Cover a transformer's terminals, 20,000 a year. Depths are from the panel, heights from the core's middle.

- Core: 84 × 70, front at depth 53.5.
- Terminal screws: heights ±33, x −28.4, −15.2, −2 and 11.2, plus 28.4 above and 24.4 below; turned from the front.
- Wires: up to 4 mm², entering from above and below at depth 73 to 76.5. Live metal starts at height ±36.5.
- Terminal beams: to depth 90.9, from height ±27.6 out to ±37.1, with sprung barbs 1.3 high and 1.1 wide at x ±37.4 and ±40.7, depth 71.8.
- Door: 2.4 mm pins at x −40.5, depth 101.5, height ±26.5 outward; latch 5.5 wide at x 39.1.
- Jumper blades: 2.8 × 1, height −24.3, in pairs 6 apart; pairs centred on x −21.8, −8.6, 4.6 and 17.8.
- Contact forks: one behind the cover for each blade, 3.2 across the tines in height, to depth 94.8.
- Light pipe: 4 × 2 at x −21.8, height 21.

No 12 mm finger may touch live parts. About 10 W leaves by air.

Fingers must stay out while wires, drivers and air get in, so the openings set the shape. I mould it in flame-retardant polycarbonate, tough enough for snap fits, with walls of 1.8 mm.

- **Wire entries:** each wire has a pocket 11.7 mm wide, open to the front. A funnel narrows from 8.8 × 8.2 to 4.4 × 3.5 mm. It guides the wire and stops a fingertip.
- **Screws:** 6 mm holes in the front face, outside the door's area.
- **Air:** slots 1.7 mm wide through the top and bottom let warm air rise. They also core the thick roof, and in front the four outer ones of each row take the beams' barbs.
- **Rear:** the sides end at the core's front, while wings reach back over its top and bottom to depth 34.
- **Door:** lugs on the left have 2.6 mm holes for the pins. On the right is a slot for the latch.

Two slides form the pockets, vents and pivot holes; everything else draws to front and rear, for which the walls have 0.6 degrees of draft.

The part in CadQuery (millimetres):

```python
"""Cover."""

import math

import cadquery as cq

DRAFT = 0.6
STACK = 36
CORE_BACK = 17.5
CORE_FRONT = CORE_BACK + STACK
PITCH, FIRST_X, SCREW_Z = 13.2, -28.4, 33
LOWER_X = [FIRST_X + i * PITCH for i in range(5)]  # earth, 1, 3, 2, 4
UPPER_X = LOWER_X[:4] + [-FIRST_X]  # +15, 0, -15, 230, 400 V
TERMINALS = [(x, SCREW_Z) for x in UPPER_X] + [(x, -SCREW_Z) for x in LOWER_X]
BAR_FRONT = 77.5
BAR_T = 1
BAR_W = 4.4
CAGE_LIFT = 3.5
FLOOR_Z = 27.6
CARRIER_TOP = 37.1
WALL, HALF_W, TOP, FACE, NOSE, NOSE_Z = 1.8, 43.5, 46.2, 93, 97, 28.5
WING_TIP, WING_END, WING_Z, CROWN, CEILING = 34, 37, 39.3, 62, 37.85
WAIST_X, WAIST_Z, WAIST_R, WAIST_END = 37.8, 25.5, 6, 79
POCKET_W, POCKET_BACK, POCKET_Z, MOUTH_Z, DRIVER_HOLE = 11.7, 71.5, 38.8, 41.3, 6  # walls of 1.5 between the pockets
THROAT_Z = 39.6
VENT_W, REAR_VENT, FRONT_VENT = 1.7, (41, 69), (71.5, 90.5)
SIDE_VENTS = [-40.7, -37.4, 37.4, 40.7]
UPPER_VENTS = SIDE_VENTS + [(UPPER_X[3] + UPPER_X[4]) / 2]
LOWER_VENTS = SIDE_VENTS + [33.5]
PIVOT_X = -40.5
PIVOT_DEPTH = 101.5
PIVOT_D = 2.4
LUG_Z = 26.7
LUG_TIP = 104
DOOR_STOP_Z = 4
LATCH_X = 39.1
LATCH_W = 5.5
LAMP_Z = 21
WINDOW_Z = -24.3
JUMPER_X = [x + PITCH / 2 for x in LOWER_X[:4]]  # J1 to J4
JUMPER_Z = WINDOW_Z
BLADE_X = 3
BLADE_T = 1
CONTACT_X = [x + s * BLADE_X for x in JUMPER_X for s in (-1, 1)]
LAMP_X, PIPE_W, PIPE_T = JUMPER_X[0], 4, 2


def both_sides(half):
    """A whole outline from its right half; a corner is (x, y) or (x, y, radius)."""
    return half + [(-x, *rest) for x, *rest in reversed(half)]


def front(depth):
    """The plane parallel to the panel at that depth."""
    return cq.Workplane("XZ", origin=(0, -depth, 0))


def outline(corners):
    """A face through corners, rounded where they have a radius."""
    points = [c[:2] for c in corners]
    sketch = cq.Sketch().polygon(points + points[:1])
    for x, y, *radius in corners:
        if radius:
            sketch = sketch.reset().vertices(cq.selectors.NearestToPointSelector((x, y, 0))).fillet(radius[0])
    return sketch.reset()


def rounded(width, height, radius, center=(0, 0, 0)):
    """A rectangle with rounded corners about a center."""
    return cq.Sketch().rect(width, height).vertices().fillet(radius).reset().moved(cq.Location(center))


def cover_room():
    """What the cover is hollowed by from behind: the room, the two waists and the space of the core."""
    waists = (
        front(CORE_FRONT)
        .placeSketch(rounded(20, 2 * WAIST_Z, WAIST_R, (WAIST_X + 10, 0, 0)))
        .extrude(NOSE - WALL - CORE_FRONT, taper=DRAFT)
    )
    side_wall = (  # the side wall stays over the front of the waist
        cq.Workplane("XY", origin=(0, 0, -TOP))
        .polyline([(HALF_W - WALL + 0.25, -WAIST_END), (HALF_W - WALL, -NOSE), (60, -NOSE), (60, -WAIST_END)])
        .close()
        .extrude(2 * TOP)
    )
    waists = waists.cut(side_wall).mirror("YZ", union=True)

    side, neck, shoulder, corner = HALF_W - WALL + 0.4, WAIST_X - 1.5, WAIST_Z + 1.5, WAIST_R + 1.5
    room = front(CORE_FRONT).rect(2 * side, 2 * TOP).extrude(FACE - WALL - CORE_FRONT, taper=DRAFT)
    for x in (-neck - 10, neck + 10):
        room = room.cut(
            front(CORE_FRONT)
            .placeSketch(rounded(20, 2 * shoulder, corner, (x, 0, 0)))
            .extrude(FACE - WALL - CORE_FRONT, taper=-DRAFT)
        )
    nose = (
        front(FACE - WALL)
        .placeSketch(rounded(2 * neck - 2, 2 * (NOSE_Z - WALL), 1))
        .extrude(NOSE - FACE, taper=DRAFT)
    )
    core = front(WING_TIP).rect(120, 2 * TOP).extrude(CORE_FRONT - WING_TIP)
    ceiling = front(WING_TIP).rect(130, 2 * CEILING).extrude(NOSE - WING_TIP, taper=DRAFT)
    return room.union(nose).union(core).union(waists).intersect(ceiling)


def terminal_row(places, vents):
    """What is cut from below at one row of terminals: wire pockets, wire entries and vent slots."""
    throat = (BAR_W, CAGE_LIFT, 1)
    pocket = (
        cq.Workplane("XY", origin=(0, 0, -TOP))
        .placeSketch(rounded(POCKET_W + 0.4, 30, 2.5, (0, -POCKET_BACK - 15, 0)))
        .extrude(TOP - CARRIER_TOP, taper=1)
    )
    sections = [
        outline(both_sides([(POCKET_W / 2, -TOP), (POCKET_W / 2 - 0.15, -z, radius)])).moved(cq.Location((0, 0, depth)))
        for depth, z, radius in ((POCKET_BACK - 0.1, MOUTH_Z, 1), (FACE + 0.1, POCKET_Z, 3))  # the floor falls to the front
    ]
    pocket = pocket.intersect(cq.Workplane("XZ").placeSketch(*sections).loft(ruled=True))
    ridge = (  # a low ridge runs out along it
        cq.Workplane("XY")
        .cylinder(2 * (FACE - BAR_FRONT), 3)
        .rotate((0, 0, 0), (1, 0, 0), 80.5)
        .translate((0, -FACE, 3.2 - POCKET_Z))
    )
    # A funnel leads to a throat that is too narrow and too long for a fingertip
    sections = [
        rounded(*size, (0, BAR_T + CAGE_LIFT / 2 - BAR_FRONT - forward, -z))
        for z, forward, size in ((MOUTH_Z + 0.1, 1.2, (8.8, 8.2, 3)), (THROAT_Z, 0, throat), (CARRIER_TOP, 0, throat))
    ]
    funnel = cq.Workplane("XY").placeSketch(*sections).loft(ruled=True)
    pocket = pocket.cut(ridge).union(funnel)

    behind = [x + (i - 1.5) * PITCH / 4 for x in places for i in range(4)]
    row = cq.Workplane("XY", origin=(0, 0, -TOP))
    for (start, end), slots in ((FRONT_VENT, vents), (REAR_VENT, vents + behind)):
        row = row.pushPoints([(x, -(start + end) / 2) for x in slots]).rect(VENT_W, end - start)
    row = row.extrude(TOP - CARRIER_TOP, taper=DRAFT)
    for x in places:
        row = row.union(pocket.translate((x, 0, 0)))
    return row


def hinge_lugs():
    lugs = (
        cq.Workplane("XY", origin=(0, 0, LUG_Z - 1))
        .placeSketch(outline([(0.5 - HALF_W, -78), (-45, -80, 2), (-45, -97, 6), (-42.5, -LUG_TIP, 2), (-38.4, -LUG_TIP, 2), (-38.2, -FACE), (0.5 - HALF_W, 1 - FACE)]))
        .extrude(4)
    )
    lugs = lugs.intersect(
        cq.Workplane("YZ")
        .polyline([(-78, LUG_Z - 0.3), (-78, NOSE_Z + 0.4), (-LUG_TIP, NOSE_Z + 0.1), (-LUG_TIP, LUG_Z)])
        .close()
        .extrude(-50)
    )
    gusset = (
        cq.Workplane("XZ", origin=(PIVOT_X, 0, NOSE_Z - 0.5))
        .placeSketch(
            outline(both_sides([(1.1, 0), (1.1, 3.6, 0.8)])).moved(cq.Location((0, 0, FACE))),
            outline(both_sides([(0.8, 0), (0.8, 1.1, 0.3)])).moved(cq.Location((0, 0, PIVOT_DEPTH - 2))),
        )
        .loft(ruled=True)
    )
    pivot_hole = cq.Workplane("XY", origin=(PIVOT_X, -PIVOT_DEPTH, 0)).circle(PIVOT_D / 2 + 0.1).extrude(TOP)
    lead_in = (  # lead-in for the pivot
        cq.Workplane("XY")
        .box(PIVOT_D, 1.2, 1.2)
        .rotate((0, 0, 0), (1, 0, 0), 45)
        .translate((PIVOT_X, -LUG_TIP, LUG_Z))
    )
    return lugs.union(gusset).cut(pivot_hole).cut(lead_in).mirror("XY", union=True)


room, lugs = cover_room(), hinge_lugs()
rows = [terminal_row(UPPER_X, UPPER_VENTS).mirror("XY"), terminal_row(LOWER_X, LOWER_VENTS)]
cover = (
    cq.Workplane("YZ", origin=(-HALF_W - 2, 0, 0))
    .moveTo(-WING_END, WING_Z)
    .lineTo(-WING_TIP, WING_Z)
    .lineTo(-WING_TIP, 0)
    .lineTo(-NOSE, 0)
    .lineTo(-NOSE, NOSE_Z)
    .lineTo(-FACE, NOSE_Z + 0.05)
    .lineTo(-FACE, TOP)
    .lineTo(-CROWN, TOP)
    .tangentArcPoint((-WING_END, WING_Z), relative=False)
    .close()
    .extrude(2 * (HALF_W + 2))
    .mirror("XY", union=True)
)
# The sides lean in to the front, and to top and bottom
sides = [(HALF_W + 0.45, -50), (HALF_W + 0.7, -LUG_Z), (HALF_W + 0.7, LUG_Z), (HALF_W + 0.45, 50)]
lean = (NOSE - WING_TIP) * math.tan(math.radians(DRAFT))
cover = cover.intersect(
    cq.Workplane("XZ")
    .placeSketch(
        outline(both_sides(sides)).moved(cq.Location((0, 0, WING_TIP))),
        outline(both_sides([(x - lean, z) for x, z in sides])).moved(cq.Location((0, 0, NOSE))),
    )
    .loft(ruled=True)
)
cover = (
    cover.edges()
    .filter(lambda e: abs(e.Center().y + FACE) < 0.1 and abs(e.Center().z) > SCREW_Z)
    .fillet(0.6)
)
cover = cover.cut(room).cut(rows[0]).cut(rows[1]).union(lugs)
# Screwdriver holes
cover = cover.cut(front(FACE).pushPoints(TERMINALS).circle(DRIVER_HOLE / 2).extrude(-WALL, taper=1))
# Ledges along the inner faces of the terminal beams
cover = cover.union(
    front(NOSE - WALL).rarray(-2 * FIRST_X, 2 * FLOOR_Z - 1.8, 2, 2).rect(4, 1.5).extrude(-12, taper=DRAFT)
)
# Two ribs gather the forks and stop their tines short of a set
reach = CONTACT_X[-1] - LOWER_X[2] + 1
cover = cover.union(
    cq.Workplane("YZ", origin=(LOWER_X[2] - reach, WALL - NOSE, JUMPER_Z))
    .polyline([(0, 1.95), (2.5, 2.3), (2.5, 3.6), (0, 3.7)])
    .close()
    .polyline([(0, -1.95), (0, -3), (2.5, -3), (2.5, -2.3)])
    .close()
    .extrude(2 * reach)
)
# Openings for the blades, the light pipe and the latch
contacts = [(x, JUMPER_Z) for x in CONTACT_X]
cover = cover.cut(
    front(NOSE)
    .pushPoints(contacts)
    .rect(3.2, BLADE_T + 0.2)
    .pushPoints([(LAMP_X, LAMP_Z)])
    .rect(PIPE_W + 0.2, PIPE_T + 0.2)
    .pushPoints([(LATCH_X - 0.15 + 2.5 / 2, 0)])
    .rect(2.5, LATCH_W + 1)
    .extrude(-WALL)
)
cover = cover.cut(front(NOSE).pushPoints(contacts).rect(3.8, BLADE_T + 0.8).extrude(-0.6, taper=30))  # lead-ins
# Stop that shares its load between the pivots
cover = cover.union(front(NOSE).pushPoints([(0.6 - HALF_W, DOOR_STOP_Z)]).rect(1, 4).extrude(0.55))
# Cored corners
cover = cover.cut(front(NOSE).rarray(2 * WAIST_X, 2 * WAIST_Z - 1, 2, 2).circle(1).extrude(-4))

result = cover
```
